A delivery robot needs a panel to close the right rear corner of its body against rain and hands. From the robot's middle at floor level (x rearward, y right, z up), the body's outside lies at x = 240 and y = 222 with a 30 mm corner, drawn in below z = 485 and grooved 15 mm deep at 428. A tail cover ends at y = 82. The side panel, 2.5 mm thick, ends along (x, z) = (141, 303), (176, 358), (192, 420), (201, 480), (200, 573), and above z = 573 it runs on to the tail outside y = 200. M4 screws come rearward through the frame's wall at x = 215, at (y, z) = (110, 470) and (165, 535). The deck's edge stands at x = 224, up to z = 576. A suspension beam between y = 133 and 160 swings through the tail as high as z = 399. Fifty are needed a year.

The panel carries no load beyond knocks, but it meets four neighbours on a doubly curved surface. At 50 a year I print it in PA12 and paint it, so wall, bosses and lip come in one piece.

The wall is 2.5 mm, flush with the side panel, with 0.6 mm seams. Two 11 mm bosses reach forward to the frame's wall at x = 215. Their 5 mm holes, 9 mm deep, take M4 inserts.

A slot from y = 122 to 167, open below and ending at z = 424, clears the beam by 25 mm at the top of its swing and by at least 7 mm at the sides. Its upper corners have 6 mm radii. The beam alone would need less height, but with the robot level its top lies near z = 359 here. If the slot ended at z = 403, the 44 mm gap above the beam would close to 4 mm as the wheel climbs, which can crush a finger.

25 mm spares a finger but not a hand, and with the robot level the slot stands about 65 mm open above the beam. So a flap of 3 mm chloroprene rubber is glued behind it. The flap laps the slot's sides by 10 mm, but its top by only 4 mm, so that it ends at the groove's root and needn't fold over it. It is slit up the middle from its lower edge to z = 405, to slip over the beam at assembly and let it swing.

The long seam to the side panel could gape, so a 2 mm lip between z = 492 and 556 reaches about 9 mm behind that panel, 0.5 mm from its inner face. Above z = 565 the panel starts at x = 225.5, clear of the deck's edge.

CAD program (FreeCAD, mm):

```python
"""Tail corner right."""

import math

import FreeCAD as App
import Part
from FreeCAD import Vector

WALL, SEAM = 2.5, 0.6
NOSE_X, SIDE_Y, TAIL_X = -296, 222, 240
HULL = [(285, -218, 202, 172), (305, -240, 207.5, 188), (325, -256, 211.5, 201), (355, -272, 215.5, 215), (390, -283, 219, 227),
        (420, -289, 221.2, 234), (445, -292.5, SIDE_Y, 238), (465, -294.5, SIDE_Y, 239.6), (485, -295.6, SIDE_Y, TAIL_X),
        *[(z, NOSE_X, SIDE_Y, TAIL_X) for z in (510, 540, 575, 615)]]
NOSE_BOW, CORNER = 560, 30
CREASE_Z, CREASE_TILT = 565, 4  # the shoulder line rises to the rear
FRONT_LEAN, REAR_LEAN, RIM_DRAFT = 28, 38, 3
FRONT_RIM = [(-330, 535), (-242, 578), (-95, 594), (-25, 552), (300, 552)]
REAR_RIM = [(-700, 400), (-130, 579), (180, 596), (300, 594)]
GROOVE_TIP, GROOVE_Z, GROOVE_TILT, GROOVE_DEPTH, GROOVE_LEAN = -103, 415, 3.4, 15, (30, 36)
TAIL_SEAM = [(141, 303), (176, 358), (192, 420), (201, 480), (200, 573)]
TAIL_FOOT = [(130, 304), (185, 308), (260, 330)]
MIDDLE_Y = 82  # nose and tail covers lie between the side pieces; the tail is parted here to fit the printer
LOAD, LOAD_PLAY = (440, 390), 2
BAY_X, BAY_Y = (size / 2 + LOAD_PLAY for size in LOAD)
WELL_X, WELL_Y = BAY_X + 3, BAY_Y + 3  # the rim's opening clears the deck's turned-up edges
REAR_SLOT_Y, REAR_SLOT_Z = (122, 167), 424  # ends 25 above the beam's swing, to spare fingers; a slit rubber flap is glued behind
LIP_Z = (492, 556)  # tabs that back the seams
CORNER_POSTS = [(110, 470), (165, 535)]
UPPER_X = (-245, 215)


def block(x, y, z):
    """A box between two limits on each axis."""
    return Part.makeBox(*(abs(b - a) for a, b in (x, y, z)), Vector(min(x), min(y), min(z)))


def outline(points, radius=0):
    """A closed outline; a third number rounds that corner, radius all the others."""
    corners = [Vector(p[0], p[1], 0) for p in points]
    arcs, ends = [], []
    for k, (p, corner) in enumerate(zip(points, corners)):
        r = p[2] if len(p) > 2 else radius
        if not r:
            arcs.append(None)
            ends.append((corner, corner))
            continue
        a = (corners[k - 1] - corner).normalize()
        b = (corners[(k + 1) % len(corners)] - corner).normalize()
        half = a.getAngle(b) / 2
        start = corner + a * (r / math.tan(half))
        end = corner + b * (r / math.tan(half))
        middle = corner + (a + b).normalize() * (r / math.sin(half) - r)
        arcs.append(Part.Arc(start, middle, end).toShape())
        ends.append((start, end))
    edges = []
    for k, arc in enumerate(arcs):
        if arc:
            edges.append(arc)
        edges.append(Part.LineSegment(ends[k][1], ends[(k + 1) % len(ends)][0]).toShape())
    return Part.Wire(edges)


def prism(wire, axis, start, end):
    """An outline drawn in (y, z) or (x, z), run along x or y."""
    turn, way = {"x": (App.Rotation(Vector(1, 1, 1), 120), Vector(1, 0, 0)),
                 "y": (App.Rotation(Vector(1, 0, 0), 90), Vector(0, 1, 0))}[axis]
    face = Part.Face(wire).transformed(App.Placement(way * start, turn).toMatrix())
    return face.extrude(way * (end - start))


def shifted(points, by):
    """A polyline moved to its right by the distance by, with mitred corners."""
    ways = [Vector(b[0] - a[0], b[1] - a[1], 0).normalize() for a, b in zip(points, points[1:])]
    out = []
    for p, a, b in zip(points, [ways[0], *ways], [*ways, ways[-1]]):
        step = Vector(a.y + b.y, -a.x - b.x, 0) * (by / (1 + a.dot(b)))
        out.append((p[0] + step.x, p[1] + step.y))
    return out


def left(points):
    return [(-p[0], *p[1:]) for p in points]


def tan(degrees):
    return math.tan(math.radians(degrees))


def cos(degrees):
    return math.cos(math.radians(degrees))


def plan(nose, half, tail, bow=NOSE_BOW, r=CORNER):
    """The hull seen from above: a bowed nose, straight sides and tail, round corners."""
    centre = Vector(nose + bow, 0, 0)
    hub = centre + Vector(-math.sqrt((bow - r) ** 2 - (half - r) ** 2), half - r, 0)
    touch = centre + (hub - centre) * (bow / (bow - r))
    heel = Vector(tail - r, half - r, 0)
    a = [touch,
         hub + (touch - hub + Vector(0, r, 0)).normalize() * r,
         hub + Vector(0, r, 0),
         heel + Vector(0, r, 0),
         heel + Vector(r, r, 0) * math.sqrt(0.5),
         heel + Vector(r, 0, 0)]
    b = [Vector(p.x, -p.y, 0) for p in a]
    curves = [Part.Arc(b[0], Vector(nose, 0, 0), a[0]),
              Part.Arc(a[0], a[1], a[2]),
              Part.LineSegment(a[2], a[3]),
              Part.Arc(a[3], a[4], a[5]),
              Part.LineSegment(a[5], b[5]),
              Part.Arc(b[5], b[4], b[3]),
              Part.LineSegment(b[3], b[2]),
              Part.Arc(b[2], b[1], b[0])]
    return Part.Wire([c.toShape() for c in curves])


def top_plan(inset):
    return plan(NOSE_X + inset, SIDE_Y - inset, TAIL_X - inset, NOSE_BOW - inset, CORNER - inset)


def on_slope(wire, z, tilt, h):
    """A wire laid at the height h over a plane that crosses the z axis at z and rises to the rear."""
    slope = App.Placement(Vector(0, 0, z), App.Rotation(Vector(0, 1, 0), -tilt))
    return wire.transformed((slope * App.Placement(Vector(0, 0, h), App.Rotation())).toMatrix())


def hull(inset=0.0):
    sections = []
    for k, (z, *row) in enumerate(HULL):
        a, b = HULL[max(k - 1, 0)], HULL[min(k + 1, len(HULL) - 1)]
        sizes = [v + way * inset * math.hypot(1, (q - p) / (b[0] - a[0])) for v, way, p, q in zip(row, (1, -1, -1), a[1:], b[1:])]
        sections.append(plan(*sizes, NOSE_BOW - inset, CORNER - inset).translated(Vector(0, 0, z)))
    return Part.makeLoft(sections, True, False, False, 8)


def shoulder(lean, drop, height, inset):
    """The facet that leans in above the crease."""
    return Part.makeLoft([on_slope(top_plan(h * tan(lean) + inset / cos(lean)), CREASE_Z - drop, CREASE_TILT, h) for h in (-330, -12, height)],
                         True, True)


def over_rim(line, inset):
    """All that lies above the rim, whose face rises toward the middle for draft."""
    edge = shifted(line, inset)
    wire = outline([*edge, (edge[-1][0], 700), (edge[0][0], 700)])
    rim_y = WELL_Y + 10
    upright = App.Rotation(Vector(1, 0, 0), 90)
    sections = []
    for y in (-300, -MIDDLE_Y + 4, MIDDLE_Y - 4, 300):
        rise = (rim_y - max(abs(y), MIDDLE_Y)) * tan(RIM_DRAFT)
        sections.append(wire.transformed(App.Placement(Vector(0, y, rise), upright).toMatrix()))
    return Part.makeLoft(sections, True, True)


def waist(inset):
    """Two cones that meet at the root of the groove, which opens toward the tail."""
    closing = GROOVE_DEPTH / (TAIL_X - GROOVE_TIP)
    sections = []
    for h, lean in ((-260, GROOVE_LEAN[0]), (0, sum(GROOVE_LEAN) / 2), (260, GROOVE_LEAN[1])):
        out = abs(h) * tan(lean) - inset / cos(lean)
        tail, nose = TAIL_X - GROOVE_DEPTH - 5 + out, NOSE_X - 60
        tail_half, nose_half = (SIDE_Y - 1.5 - closing * (x - GROOVE_TIP) + out for x in (tail, nose))
        wire = outline([(nose, -nose_half, 0), (tail, -tail_half), (tail, tail_half), (nose, nose_half, 0)], CORNER - 10 + out)
        sections.append(on_slope(wire, GROOVE_Z, GROOVE_TILT, h))
    return Part.makeLoft(sections, True, True)


def skin(inset=0.0):
    """The body's outer shape, or the room inside a wall as thick as inset."""
    rear_rim = shoulder(REAR_LEAN, 1, 32 - inset * 1.4, inset).cut(over_rim(REAR_RIM, inset))
    sky = over_rim(FRONT_RIM, inset).cut(rear_rim)
    body = hull(inset).common(shoulder(FRONT_LEAN, 0, 46, inset))
    return body.cut(sky).common(waist(inset))


def side_outline():
    """The rear of the side shell seen from the side, with the tail seam behind."""
    top = TAIL_SEAM[-1][1]
    return outline([(100, TAIL_SEAM[0][1]), TAIL_SEAM[0], *[(*p, 200) for p in TAIL_SEAM[1:-1]], (*TAIL_SEAM[-1], 6),
                    (270, top), (270, 640), (100, 640)])


def shell_wall():
    wall = skin().cut(skin(WALL))
    # the rim's opening, square at the tail
    return wall.cut(block((0, WELL_X), (-WELL_Y, WELL_Y), (556, 700)))


def seam_lip(x, y, joined):
    """Feature: a tab behind a seam, and the block that ties it to its own wall."""
    return [block(x, y, LIP_Z), block(*joined, LIP_Z)]


def tail_side():
    """The tail seen from the side."""
    return outline([*TAIL_FOOT, (TAIL_FOOT[-1][0], 640), (TAIL_FOOT[0][0], 640)])


def tail_posts(corner, points):
    """Feature: bosses, with holes for inserts, that stand on the frame's wall."""
    way = Vector(1, 0, 0)
    for y, z in points:
        foot = Vector(UPPER_X[1], y, z)
        corner = corner.fuse(Part.makeCylinder(11 / 2, TAIL_X - WALL + 1 - UPPER_X[1], foot, way))
        corner = corner.cut(Part.makeCylinder(5 / 2, 9, foot, way))
    return corner


def make_tail_corner_left():
    corner = shell_wall()
    corner = corner.common(prism(tail_side(), "y", -300, -MIDDLE_Y - SEAM))
    corner = corner.cut(prism(side_outline().makeOffset2D(SEAM), "y", -310, -WELL_Y + SEAM))
    corner = corner.cut(block((100, 172), (-WELL_Y - 1, 0), (250, 700)))
    corner = corner.cut(block((100, WELL_X + 0.5), (-WELL_Y - 1, 0), (565, 700)))
    y0, y1 = (-y for y in REAR_SLOT_Y)
    slot = outline([(y0, 250), (y1, 250), (y1, REAR_SLOT_Z), (y0, REAR_SLOT_Z)], 6)
    corner = corner.cut(prism(slot, "x", 100, 300))
    corner = tail_posts(corner, left(CORNER_POSTS))
    seam_x, inner = TAIL_SEAM[-1][0], -SIDE_Y + WALL
    lip = seam_lip((seam_x - 9, seam_x + 8), (inner + 0.5, inner + 2.5), ((seam_x + 3, seam_x + 8), (inner - 1, inner + 1)))
    return corner.multiFuse(lip).removeSplitter()


part = make_tail_corner_left()

result = part.mirror(Vector(0, 0, 0), Vector(0, 1, 0))
Part.show(result)
```
